This part carries a centrifuge rotor, 0.7 kg loaded, on an 8 mm motor shaft at 4,000 rpm and 0.12 N m, and may get wet; 20,000 are needed yearly. The shaft's shoulder lies 24 mm below the datum, the face under the rotor's stack, and its end 9 mm below, flatted to 7 mm from 21 mm up; below 17 mm the part turns in a 34 mm opening with 2 mm of sway. Stacked on the datum are a 1 mm cone with a 12.1 mm hole and a level middle 28 mm across, the 3 mm rotor, whose bore narrows upward from 11.75 mm at 7 degrees a side, a 0.8 mm ring, a 3 mm washer with a 6.4 mm hole, and an M6 cap nut, 7.2 mm deep, tightened to 3 N m; the first three have 3.2 mm notches out to radius 9.7 mm.

Turning this shape from 27 mm bar would cut away more than half of it, so at 20,000 a year it is cold headed in C10C steel. Bore, seat and taper are then turned true to each other: 0.7 kg running 0.05 mm off centre pulls with 0.7 × 419² × 0.00005 = 6 N. Zinc plating protects it from spills.

The taper, 12 mm at its foot, centres the rotor without play. It ends 4.5 mm up, 0.3 mm under the washer, so the nut clamps the rotor. The M6 stud stops 0.8 mm short of the cap's bottom. Tightening gives about 3 / (0.2 × 0.006) = 2,500 N, or 150 MPa in the 4.6 mm thread relief.

A 3 mm pin, pressed in at radius 8 mm, drives the rotor even if the nut slackens. An M5 set screw bears on the shaft's flat, and the 20 mm body gives its thread a 6 mm wall.

The model, in build123d:

```python
"""Hub. Its origin is the middle of the rotor's seat."""

from math import radians, tan
from build123d import *

SHAFT_D = 8
HUB_D, HUB_L, HUB_BORE_L, HUB_CHAMFER = 20, 24, 17, 0.5
SEAT_D, SEAT_T, SET_SCREW_D, SET_SCREW_Z = 27, 5, 5, -14
SPIGOT_D, SPIGOT_ANGLE, SPIGOT_H = 12, 7, 4.5
DRIVE_AT, DRIVE_D, DRIVE_L, DRIVE_PROUD = 8, 3, 8, 4.4
STUD_D, STUD_TOP, RELIEF_D, RELIEF_L = 6, 14.2, 4.6, 2
SPIGOT_LEAN = tan(radians(SPIGOT_ANGLE))
UP = (Align.CENTER, Align.CENTER, Align.MIN)

floor = HUB_BORE_L - HUB_L
with BuildPart() as hub:
    with BuildSketch(Plane.XZ):
        Polygon((0, STUD_TOP), (RELIEF_D / 2, STUD_TOP), (STUD_D / 2, STUD_TOP - (STUD_D - RELIEF_D) / 2), (STUD_D / 2, SPIGOT_H + RELIEF_L),
                (RELIEF_D / 2, SPIGOT_H + RELIEF_L), (RELIEF_D / 2, SPIGOT_H), (SPIGOT_D / 2 - SPIGOT_H * SPIGOT_LEAN, SPIGOT_H), (SPIGOT_D / 2, 0), (SEAT_D / 2, 0),
                (SEAT_D / 2, -SEAT_T), (HUB_D / 2, -SEAT_T), (HUB_D / 2, HUB_CHAMFER - HUB_L), (HUB_D / 2 - HUB_CHAMFER, -HUB_L),
                (SHAFT_D / 2, -HUB_L), (SHAFT_D / 2, floor), (0, floor + SHAFT_D / 2 * tan(radians(31))), align=None)
    revolve(axis=Axis.Z)
    with Locations((DRIVE_AT, 0)):
        Hole(DRIVE_D / 2 - 0.01, DRIVE_L - DRIVE_PROUD + 0.6)
    with Locations(Pos(0, 0, SET_SCREW_Z) * Rot(-90, 0, 0)):
        Cylinder(SET_SCREW_D / 2, HUB_D, align=UP, mode=Mode.SUBTRACT)

result = hub.part
```
